Four of these hang a condenser in a pickup, each linking an aluminium block on the unit to a seat on the vehicle. The block has two 5.5 mm holes, 13 mm apart. From the line through them it reaches 9 mm either way; it is 25 mm wide along that line and 23 mm thick in the direction of the holes. The seat is a flat face 26 mm from the line and parallel to it, with an M6 screw opposite the block's middle that may sit up to 2 mm off along the line. The screw's head needs 12 mm on the inner side. A road shock brings 75 N square to the seat, in road spray and constant shaking. It is fitted after all furnace work. 80,000 are needed a year.

A U that straddles the block holds it on both faces, and two M5 bolts through block and arms stop it turning. The arms are 23.25 mm apart inside, which leaves 0.25 mm for the coat of paint.

The web is the weak section, since the screw's slot leaves 7 mm of its 19 mm width. As a beam 25 mm long, with the screw centred, it sees 75 x 25.15 / 4 = 472 N mm, or 112 MPa in 1.9 mm sheet. DC01 steel yields at 140 MPa or more, so a screw 2 mm off centre uses up the margin. Aluminium softened in a furnace, at 40 MPa, would fail. Black paint keeps the spray off.

The slot is 12 x 6.6 mm and lets the screw sit 3 mm off either way. Between block and web 15 mm stay free for the screw's head. At this volume it comes from a progressive die, with the arms narrowing from 25 mm to the web's width.

The model, in FreeCAD:

```python
"""Corner bracket."""

import FreeCAD as App
import Part
from FreeCAD import Vector

corner_l = 18
corner_w = 25
corner_h = 23
bolt_hole = 5.5
bolt_pitch = 13
bracket_t, bracket_bend, bracket_tip_r = 1.9, 2, 3
bracket_play = 0.25  # over the faced block, before paint
bracket_h = corner_h + bracket_play + 2 * bracket_t
bracket_reach, web_w = 26, 19
bracket_taper = (corner_l / 2 - 2, bracket_reach - 2 * bracket_t - bracket_bend)  # where the arms narrow, from and to
mount_slot = (12, 6.6)  # for an M6 bolt of the vehicle


def bent_block(length, height, radius):
    """Centred block with its edges along Y rounded."""
    block = Part.makeBox(length, corner_w, height, Vector(-length / 2, -corner_w / 2, -height / 2))
    bends = [e for e in block.Edges if abs(e.tangentAt(e.FirstParameter).y) > 0.99]
    return block.makeFillet(radius, bends)


outside = bracket_bend + bracket_t
inner = bent_block(2 * (bracket_reach - bracket_t), bracket_h - 2 * bracket_t, bracket_bend)

edge = [(-corner_l / 2, corner_w / 2), (bracket_taper[0], corner_w / 2), (bracket_taper[1], web_w / 2), (bracket_reach, web_w / 2)]
points = [Vector(x, -y, -bracket_h) for x, y in edge] + [Vector(x, y, -bracket_h) for x, y in edge[::-1]]
plan = Part.Face(Part.makePolygon(points + points[:1])).extrude(Vector(0, 0, 2 * bracket_h))
tips = [
    e for e in plan.Edges
    if abs(e.tangentAt(e.FirstParameter).z) > 0.99 and e.CenterOfMass.x < -corner_l / 2 + 0.01
]
plan = plan.makeFillet(bracket_tip_r, tips)

bracket = bent_block(2 * bracket_reach, bracket_h, outside).cut(inner).common(plan)

for y in (-bolt_pitch / 2, bolt_pitch / 2):
    bracket = bracket.cut(Part.makeCylinder(bolt_hole / 2, 2 * bracket_h, Vector(0, y, -bracket_h)))

slot_r = mount_slot[1] / 2
slot_y = mount_slot[0] / 2 - slot_r
slot = Part.Wire([
    Part.LineSegment(Vector(0, -slot_y, -slot_r), Vector(0, slot_y, -slot_r)).toShape(),
    Part.Arc(Vector(0, slot_y, -slot_r), Vector(0, slot_y + slot_r, 0), Vector(0, slot_y, slot_r)).toShape(),
    Part.LineSegment(Vector(0, slot_y, slot_r), Vector(0, -slot_y, slot_r)).toShape(),
    Part.Arc(Vector(0, -slot_y, slot_r), Vector(0, -slot_y - slot_r, 0), Vector(0, -slot_y, -slot_r)).toShape(),
])
bracket = bracket.cut(Part.Face(slot).extrude(Vector(bracket_reach, 0, 0)))

result = bracket.removeSplitter()
Part.show(result)
```
